- This piece stands at the side of a toy car's deck, holds one end of the driven axle and carries one side of a wing.
- All sizes run from the middle of the deck's tab, at the deck's underside: x rearward, heights upward.
- Deck: 3 mm board, height 0 to 3. Tab: 8 mm wide, 3 mm long, split into two prongs. The deck is cut back from x = -26.5 to 22.5 and continues past the piece beyond that. Farther out from the car's middle its front part reaches back to x = -24, and the piece has to pass this when it is pushed on from the side.
- Axle: smooth 2 mm rod at x = 0, height -4, up to 720 rpm.
- Wing: 3 mm board, rising rearward at 21°. Its slot, 9.9 × 2.9 mm with the long side along the slope, has its middle on the wing's underside at x = 13.5, height 27.5.
- Floor: height -19.
- Load: 12.5 N upward at the axle.
- Push-together by a child, no glue; indoors.
- Yearly need: 20,000, both sides of the car.

Three joints and a bearing lie in one plane, so a flat plate is enough: 3 mm MDF, laser cut, and usable on either side.

The top edge is a straight ramp at 21°, and the wing lies on it. A tab 10 mm wide and 3 mm high stands square to the ramp and fills the wing's 9.9 mm slot with 0.1 mm of squeeze. Its corners are cut back by 0.4 mm to help it in.

Below, a slot of 7.9 × 2.9 mm takes the deck's tab. Notches 2.9 mm high at both ends straddle the deck against tipping. Their floors lie at x = -24 and 21.5, clear of the deck's edges by 2.5 and 1 mm, so only the tab locates the plate. The front notch is the deeper one to let the deck's outer part at x = -24 pass; it has no play there, but until the tab enters its slot the plate can be held up to 1 mm rearward.

The axle turns in a 2.2 mm hole directly below the gap between the tab's prongs, which back the wood to either side. The load gives 12.5 / (2 × 3) = 2.1 MPa there. A large window opens the middle of the plate.

CAD program (CadQuery, mm):

```python
"""Rear plate, drawn lying flat: x runs rearward and y upward from the middle of the deck's tab at the deck's underside, and z through the sheet."""

import math
import cadquery as cq

SHEET = 3  # as measured on each batch, 2.8 to 3.2: slots and tabs follow it; the axle's hole keeps its size and its distance from the deck's top
JOINT_GRIP = 0.1  # slots are so much smaller than what goes into them
SLOT_W = SHEET - JOINT_GRIP
LEAD_IN = 0.4  # on tabs and at the mouths of notches
CORNER_R = 1
WHEEL_D = 30
AXLE_Z = WHEEL_D / 2
AXLE_HOLE = 2.2  # for the 2 mm axle
REAR_AXLE_X = 128.5
DECK_RISE = 7  # from the axle to the deck's top
DECK_TOP = AXLE_Z + DECK_RISE
DECK_Z = DECK_TOP - SHEET
AXLE_DROP = DECK_Z - AXLE_Z  # under the deck
REAR_TAB_X = REAR_AXLE_X
TAB_W = 8
SKIRT = 9
WING_ANGLE = 21
WING_SLOPE = math.tan(math.radians(WING_ANGLE))
RAMP_FOOT = (-33.5, 9.5)  # the rear plate's top edge rises from here at the wing's angle
RAMP_RUN = 66
REAR_PLATE_OUTLINE = [
    (RAMP_FOOT[0], -SKIRT), (27.5, -SKIRT), (RAMP_FOOT[0] + RAMP_RUN, RAMP_FOOT[1] + RAMP_RUN * WING_SLOPE), RAMP_FOOT,
]
REAR_PLATE_WINDOW = [(-15.5, 6.5), (17, 6.5), (18.5, 11.5), (22, 11.5), (22, 22), (-15.5, 9.5)]
REAR_NOTCHES = (-24, 21.5)
WING_TAB_W = 10
WING_TAB_RUN = 47  # from the ramp's foot to the tab's middle
WING_SEAT = (RAMP_FOOT[0] + WING_TAB_RUN, RAMP_FOOT[1] + WING_TAB_RUN * WING_SLOPE)


def shape(outline, radius):
    """A polygon with rounded corners, one sheet thick."""
    return cq.Workplane("XY").polyline(outline).close().extrude(SHEET).edges("|Z").fillet(radius)


def tab(width):
    """A tab that stands one sheet high on the x axis."""
    w = width / 2
    points = [(-w, 0), (w, 0), (w, SHEET - LEAD_IN), (w - LEAD_IN, SHEET), (LEAD_IN - w, SHEET), (-w, SHEET - LEAD_IN)]
    return cq.Workplane("XY").polyline(points).close().extrude(SHEET)


def side_plate(outline, window, notches, axle_x):
    """The plate without its wing tab: a window, the slot for the deck's tab, a notch at each end, and the axle's bearing."""

    def at_mouth(edge):
        c = edge.Center()
        return 0 < c.y < SHEET and not notches[0] - 1 < c.x < notches[1] + 1

    notch_l = 5 * SHEET
    return (
        shape(outline, CORNER_R)
        .cut(shape(window, CORNER_R / 2))
        .pushPoints([(0, SHEET / 2)])
        .rect(TAB_W - JOINT_GRIP, SLOT_W)
        .cutThruAll()
        .pushPoints([(notches[0] - notch_l / 2, SHEET / 2), (notches[1] + notch_l / 2, SHEET / 2)])
        .rect(notch_l, SLOT_W)
        .cutThruAll()
        .edges("|Z")
        .filter(at_mouth)
        .chamfer(LEAD_IN)
        .pushPoints([(axle_x, -AXLE_DROP)])
        .circle(AXLE_HOLE / 2)
        .cutThruAll()
    )


wing_tab = tab(WING_TAB_W).rotate((0, 0, 0), (0, 0, 1), WING_ANGLE).translate((*WING_SEAT, 0))
plate = side_plate(REAR_PLATE_OUTLINE, REAR_PLATE_WINDOW, REAR_NOTCHES, REAR_AXLE_X - REAR_TAB_X).union(wing_tab)

result = plate
```
